- Coil on one tooth of a drone motor's stator.
- Datum: motor axis; the tooth points outward along x.
- Tooth: 3 mm wide, parallel from radius 35.9 to 46.8, 25.9 high, with 0.15 mm of epoxy on its sides, top and bottom. The next tooth is 10° away and carries the same coil.
- Slot mouth for winding: 1.7 mm clear.
- Six coils in series must give 42 turns.
- Current: about 15 A rms in steady flight, 25 A for seconds at full throttle.
- Room: 4.4 mm above the tooth to the turning rotor, 6 mm below it. Coils are linked below.
- Air is drawn past; spray comes with it. Resin is added after winding.
- 144,000 a year.

42 turns over six coils make seven on each tooth. The thickest wire that lies in one layer has the least loss. Enamelled copper of 1.3 mm at a pitch of 1.36 runs from radius 36.8 to 45.6 and fills the tooth. A second layer would reach 4.25 mm from the tooth's middle, past the slot's middle at about 4.

The straights stand 2.3 mm from the tooth's middle, so the wire lies on the epoxy. Each end turn steps outward by half a pitch and rises about 3 mm, inside the 4.4 mm available.

The wire is about 0.46 m long: 0.0172 x 0.46 / 1.33 = 6 milliohm cold. At 15 A that is 1.3 W a coil, or about 1.8 W hot, which the passing air must carry off.

Both ends leave downward, 2.9 mm below the stack, where the links are made.

The part in FreeCAD (millimetres):

```python
"""Stator coil."""

import FreeCAD as App
import Part
from FreeCAD import Vector

LAMINATIONS = 74
LAMINATION_T = 0.35
STACK_H = LAMINATIONS * LAMINATION_T
WIRE_D, TURNS, TURN_PITCH, FIRST_TURN_R, COIL_HALF, COIL_TAIL = 1.3, 7, 1.36, 36.8, 2.3, 2.9


def coil_sides():
    """Where each straight of a coil stands (x, y) beside the tooth on the x axis, in the order of winding."""
    return [(FIRST_TURN_R + k * TURN_PITCH / 2, COIL_HALF * (-1) ** k) for k in range(2 * TURNS)]


sides = coil_sides()
edges = []
for k, side in enumerate(sides):
    ends = (-COIL_TAIL if k in (0, len(sides) - 1) else 0, STACK_H)
    start, end = ends[::-1] if k % 2 else ends
    p = Vector(*side, end)
    edges.append(Part.LineSegment(Vector(*side, start), p).toShape())
    if k + 1 < len(sides):
        # half circle over the end of the stack to the next straight
        q = Vector(*sides[k + 1], end)
        rise = (q - p).Length / 2 * (-1) ** k
        middle = (p + q) * 0.5 + Vector(0, 0, rise)
        edges.append(Part.Arc(p, middle, q).toShape())
wire = Part.Wire(edges)

profile = Part.Wire(Part.makeCircle(WIRE_D / 2, Vector(*sides[0], -COIL_TAIL)))
coil = wire.makePipeShell([profile], True, False)

result = coil
Part.show(result)
```
